Roof and side walls of a shielded shell for two stacked SFP+ ports, pressed into a circuit board. 200,000 a year. Millimetres: x from the mouth, y from the middle, z from the shell's underside.

- Walls 14.0 apart inside; roof top z 24.8; rear cover's inner face x 62.25.
- Board top z -0.25. Plated 1.05 holes at y ±7.125: x 11.1 to 42.7 by 7.9, and 50.5 to 61 by 3.5. 31 N each.
- Divider tabs 1.8 x 0.25 pass through at z 9.325 and 15.475: x 12.05, 25.15 (+y); 16.25, 31.5 (-y). Each pulls 22.5 N forward.
- Hold neighbours by windows 2.0 x 1.45: collars x 9.6, z 6.55, 18.25; floor x 26, 40.3, z 1.85; cover x 60.65, z 6, 18.8 and mid-roof.
- Hold the connector up by its side grooves: ceiling z 19.85, x 48.8 to 52.95.
- Enter the cover's corner slots, 1.8 high, z 12.4.
- Stand on the floor: top z 0.25, end x 49.5. Clear its bends, 0.2 inside radius, x 12.15 to 48.6; only the pins at x 11.1 to 42.7 pass through, in slots 2.1 long.
- Ventilate z 9.45 to 15.35; openings 3 at most.

The part is a folded channel with pins, so I stamp it from 0.25 mm nickel silver in a progressive die. Bare nickel silver needs no plating on cut edges.

Each wall carries nine pins. Their eyes are 1.2 wide for the 1.05 holes, and 1.9 shoulders stop on the board. At 31 N the legs beside each eye's slot see 31 / (0.56 x 0.25) = 220 MPa.

Thirteen catches, 1.8 x 1.25, are lanced outward at 11°. They rise 0.24, about one thickness, and their square free edges face against the way each neighbour would leave. The tab slits are 2.0 x 0.35. A 22.5 N pull on a 0.25 x 0.25 contact is at least 360 MPa, so their ends will be marked; this needs a test.

One tab a side bends 0.9 into the connector's groove, its top at z 19.8. A 1.6 high lug at the rear enters the cover's slot.

Ten 1.3 vents a side serve the air. The guide tabs are 1.8 wide, because tabs of 3.3 need windows 3.9 long and miss the 3 mm limit by 0.9. Their windows are 2.4 x 1.8, which is 3.0 across the corners, and leave room for the tabs' flat length of 1.5. The tabs end at x 52.9, 0.05 before the groove does, so that they also stop the connector from sliding forward.

The model, in FreeCAD:

```python
"""Cage body."""

import FreeCAD as App
import Part
from FreeCAD import Vector
from math import radians, tan

T, BEND_R = 0.25, 0.2
PORT_W = 14.0
PORT_H = 8.95
DIVIDER_H = 6.4
LENGTH = 62.5
HALF_W, WALL_Y = PORT_W / 2 + T, PORT_W / 2 + T / 2
MID = T + PORT_H + DIVIDER_H / 2
HEIGHT = 2 * MID
BODY_L, WALL_FOOT = LENGTH - T - 0.15, T + BEND_R  # the walls' edges clear the bends of cover and plate
VENT_D, VENT_X, VENT_PITCH, VENT_ROW = 1.3, 40.4, 4.0, 2.15
GUIDE_X, GUIDE_W, GUIDE_Z, GUIDE_REACH, GUIDE_WINDOW_H = 52.0, 1.8, 19.8, 1.15, 1.8  # the window is 3.0 across its corners
LUG_H = 1.6
PLAY = 0.1
RELIEF = 0.3
PUNCH_R = 0.12
STANDOFF, SHOULDER_W = 0.25, 1.9
CAGE_PIN = dict(eye=(1.2, 1.7), slot=(0.55, 1.1), eye_z=-1.15, stem=(0.8, 0.48), tip_z=-2.7)
FRONT_PINS = [11.1 + 7.9 * i for i in range(5)]
REAR_PINS = [50.5 + 3.5 * i for i in range(4)]
CATCH_W, CATCH_L, CATCH_RISE = 1.8, 1.25, 11  # the free edge rises one thickness, so that nothing slips under it
COLLAR_CATCH_X, COLLAR_CATCH_Z = 9.65, 5.85
COVER_CATCH_X, COVER_CATCH_Z = 60.6, 6.4
PLATE_CATCH_X, PLATE_CATCH_Z = (26.0, 40.3), 1.9
PLATE_L = 49.5
DECK_Z = (DIVIDER_H - T) / 2
TAB_X = {-1: (16.25, 31.5), 1: (12.05, 25.15)}
TAB_W = 1.8


def facing(origin, along, normal):
    x, z = Vector(*along), Vector(*normal)
    return App.Placement(Vector(*origin), App.Rotation(x, z.cross(x), z))


COLLAR_CATCHES = [facing((COLLAR_CATCH_X, s * WALL_Y, MID + k * COLLAR_CATCH_Z), (1, 0, 0), (0, s, 0)) for s in (-1, 1) for k in (-1, 1)]
PLATE_CATCHES = [facing((x, s * WALL_Y, PLATE_CATCH_Z), (0, 0, 1), (0, s, 0)) for s in (-1, 1) for x in PLATE_CATCH_X]
COVER_CATCHES = [facing((COVER_CATCH_X, s * WALL_Y, MID + k * COVER_CATCH_Z), (-1, 0, 0), (0, s, 0)) for s in (-1, 1) for k in (-1, 1)]
COVER_CATCHES += [facing((COVER_CATCH_X, 0, HEIGHT - T / 2), (-1, 0, 0), (0, 0, 1))]
CATCHES = COLLAR_CATCHES + PLATE_CATCHES + COVER_CATCHES


def edge_near(shape, point):
    """The edge whose middle is nearest to the point."""
    return min(shape.Edges, key=lambda edge: edge.CenterOfMass.distanceToPoint(point))


def needle(shoulder_w, shoulder_z, eye, slot, eye_z, stem, tip_z):
    """An eye-of-needle pin under its shoulder."""
    (low, high), (neck, tip) = shoulder_z, stem
    y, through = -T / 2, Vector(0, T, 0)

    outline = [(-neck / 2, low), (-tip / 2, tip_z), (tip / 2, tip_z), (neck / 2, low), (-neck / 2, low)]
    shank = Part.Face(Part.makePolygon([Vector(x, y, z) for x, z in outline])).extrude(through)
    shank = shank.makeFillet(tip / 3, [edge_near(shank, Vector(s * tip / 2, 0, tip_z)) for s in (-1, 1)])

    shoulder = Part.makeBox(shoulder_w, T, high - low, Vector(-shoulder_w / 2, y, low))

    ellipse = Part.Ellipse(Vector(0, y, eye_z + eye[1] / 2), Vector(eye[0] / 2, y, eye_z), Vector(0, y, eye_z))
    bulge = Part.Face(Part.Wire([ellipse.toShape()])).extrude(through)

    r, half = slot[0] / 2, (slot[1] - slot[0]) / 2
    a, b = Vector(r, y, eye_z - half), Vector(r, y, eye_z + half)
    c, d = Vector(-r, y, eye_z + half), Vector(-r, y, eye_z - half)
    opening = Part.Wire([
        Part.LineSegment(a, b).toShape(),
        Part.Arc(b, Vector(0, y, eye_z + half + r), c).toShape(),
        Part.LineSegment(c, d).toShape(),
        Part.Arc(d, Vector(0, y, eye_z - half - r), a).toShape(),
    ])
    return shank.multiFuse([shoulder, bulge]).cut(Part.Face(opening).extrude(through)).removeSplitter()


def punch(width, height):
    """A punch with rounded corners that goes through one sheet."""
    box = Part.makeBox(width, 2 * T, height, Vector(-width / 2, -T, -height / 2))
    corners = [Vector(i * width / 2, 0, k * height / 2) for i in (-1, 1) for k in (-1, 1)]
    return box.makeFillet(PUNCH_R, [edge_near(box, corner) for corner in corners])


def hood(width, top, radius):
    """A block as long as the body, rounded along its two upper edges."""
    box = Part.makeBox(BODY_L, width, top - WALL_FOOT, Vector(0, -width / 2, WALL_FOOT))
    return box.makeFillet(radius, [edge_near(box, Vector(BODY_L / 2, s * width / 2, top)) for s in (-1, 1)])


pin = needle(SHOULDER_W, (-STANDOFF, WALL_FOOT), **CAGE_PIN)
tab_slit = punch(TAB_W + 2 * PLAY, T + PLAY)
guide_window = punch(GUIDE_W + 2 * RELIEF, GUIDE_WINDOW_H)
guide_foot = GUIDE_Z - T - BEND_R - RELIEF
lift = CATCH_L * tan(radians(CATCH_RISE))
catch = Part.Face(Part.makePolygon([
    Vector(-CATCH_L / 2, -CATCH_W / 2, -T / 2),
    Vector(CATCH_L / 2, -CATCH_W / 2, lift - T / 2),
    Vector(CATCH_L / 2, -CATCH_W / 2, lift + T / 2),
    Vector(-CATCH_L / 2, -CATCH_W / 2, T / 2),
    Vector(-CATCH_L / 2, -CATCH_W / 2, -T / 2),
])).extrude(Vector(0, CATCH_W, 0))
catch_slot = Part.makeBox(CATCH_L, CATCH_W, 2 * T, Vector(-CATCH_L / 2, -CATCH_W / 2, -T))

inside = hood(PORT_W, HEIGHT - T, BEND_R)
body = hood(2 * HALF_W, HEIGHT, BEND_R + T).cut(inside)

for side in (-1, 1):
    wall_y = side * WALL_Y

    # pins, the foot that stands on the bottom plate, the rear skirt, and the lug for the cover
    added = [pin.translated(Vector(x, wall_y, 0)) for x in FRONT_PINS + REAR_PINS]
    for start, length in ((0, FRONT_PINS[0]), (PLATE_L, BODY_L - PLATE_L)):
        added.append(Part.makeBox(length, T, BEND_R, Vector(start, wall_y - T / 2, T)))
    added.append(Part.makeBox(LENGTH - BODY_L, T, LUG_H, Vector(BODY_L, wall_y - T / 2, MID - LUG_H / 2)))
    body = body.multiFuse(added).removeSplitter()

    # vents, slits for the divider's tabs, and the guide's window
    vents = [(VENT_X + (i - 1.5) * VENT_PITCH, MID) for i in range(4)]
    vents += [(VENT_X + i * VENT_PITCH, MID + k * VENT_ROW) for i in (-1, 0, 1) for k in (-1, 1)]
    removed = [Part.makeCylinder(VENT_D / 2, 2 * T, Vector(x, wall_y - T, z), Vector(0, 1, 0)) for x, z in vents]
    slits = [(x, MID + k * DECK_Z) for x in TAB_X[side] for k in (-1, 1)]
    removed += [tab_slit.translated(Vector(x, wall_y, z)) for x, z in slits]
    removed.append(guide_window.translated(Vector(GUIDE_X, wall_y, guide_foot + GUIDE_WINDOW_H / 2)))
    body = body.cut(removed)

guide = Part.Face(Part.makePolygon([
    Vector(GUIDE_X - GUIDE_W / 2, y, z)
    for y, z in [
        (HALF_W, guide_foot),
        (HALF_W, GUIDE_Z),
        (HALF_W - GUIDE_REACH, GUIDE_Z),
        (HALF_W - GUIDE_REACH, GUIDE_Z - T),
        (PORT_W / 2, GUIDE_Z - T),
        (PORT_W / 2, guide_foot),
        (HALF_W, guide_foot),
    ]
])).extrude(Vector(GUIDE_W, 0, 0))
guide = guide.makeFillet(BEND_R + T, [edge_near(guide, Vector(GUIDE_X, HALF_W, GUIDE_Z))])
guide = guide.makeFillet(BEND_R, [edge_near(guide, Vector(GUIDE_X, PORT_W / 2, GUIDE_Z - T))])
body = body.multiFuse([guide, guide.mirror(Vector(0, 0, 0), Vector(0, 1, 0))]).removeSplitter()

body = body.cut([catch_slot.transformed(place.toMatrix()) for place in CATCHES])
body = body.multiFuse([catch.transformed(place.toMatrix()) for place in CATCHES]).removeSplitter()

result = body
Part.show(result)
```
